The hydraulic oil tank is also the nose of a trench roller, and this piece forms its front and both sides. From the lower rear edge, with x forward and z up, a back plate 554 wide closes the rear flush at x 0. A 3 mm floor lies at the bottom, and a 5 mm top ends at z 233; both are cut to fit inside. A cover with its top at the same level, 560 wide, carries on behind. The tank must hold at least 17 litres. On the right side, a 30 mm port for a sight glass is welded in at x 65, z 200. Driven against a trench strut, the nose takes 4.6 kN at the height of the top plate. 200 a year.

The front is where struts hit, so I want no weld in its corners. One strip of 3 mm S235, 233 high, is laser-cut and folded round the nose, and only its edges are welded to floor, top and back.

The sides stand 560 apart, in line with the cover behind. The front is flat for 280 mm in the middle, 171 ahead of the back, and falls back 26 towards the sides. The two main corners have an inside radius of 24, and the two shallow folds, of about 10.5 degrees, one of 3.

Inside, that gives about 877 cm² by 22.5 cm, or 19.7 litres brimful. A strut at the top bears on the edge of the 5 mm plate right behind the sheet. The port's hole is 30.3, an easy fit for welding.

CAD program (CadQuery, mm):

```python
"""Tank shell. The front faces -x, the rear edge lies at x = -425, and the right side is +y. z = 0 on the lower edge; the heights in the constants count from the ground."""

import cadquery as cq

WELD_GAP = 0.3
SHEET_T, SHEET_R = 3, 3
BODY_HALF, BODY_TOP = 280, 913
NOSE_X, NOSE_FLAT, NOSE_CORNER_X, NOSE_R = -596, 140, -570, 24
TANK_BACK = -425
TANK_FOOT = 680
SIGHT_AT = (-490, 880)
PORT_SPIGOT = 30

NOSE = [(TANK_BACK, BODY_HALF), (NOSE_CORNER_X, BODY_HALF), (NOSE_X, NOSE_FLAT), (NOSE_X, -NOSE_FLAT), (NOSE_CORNER_X, -BODY_HALF), (TANK_BACK, -BODY_HALF)]

shell = (
    cq.Workplane("XY")
    .polyline(NOSE)
    .close()
    .extrude(BODY_TOP - TANK_FOOT)
    .edges("|Z exc (<X or >X)")
    .fillet(NOSE_R + SHEET_T)
    .edges("|Z and <X")
    .fillet(SHEET_R + SHEET_T)
    .faces("|Z or >X")
    .shell(-SHEET_T)
)

sight_hole = (
    cq.Workplane("XZ", origin=(SIGHT_AT[0], BODY_HALF, SIGHT_AT[1] - TANK_FOOT))
    .circle((PORT_SPIGOT + WELD_GAP) / 2)
    .extrude(SHEET_T)
)

result = shell.cut(sight_hole)
```
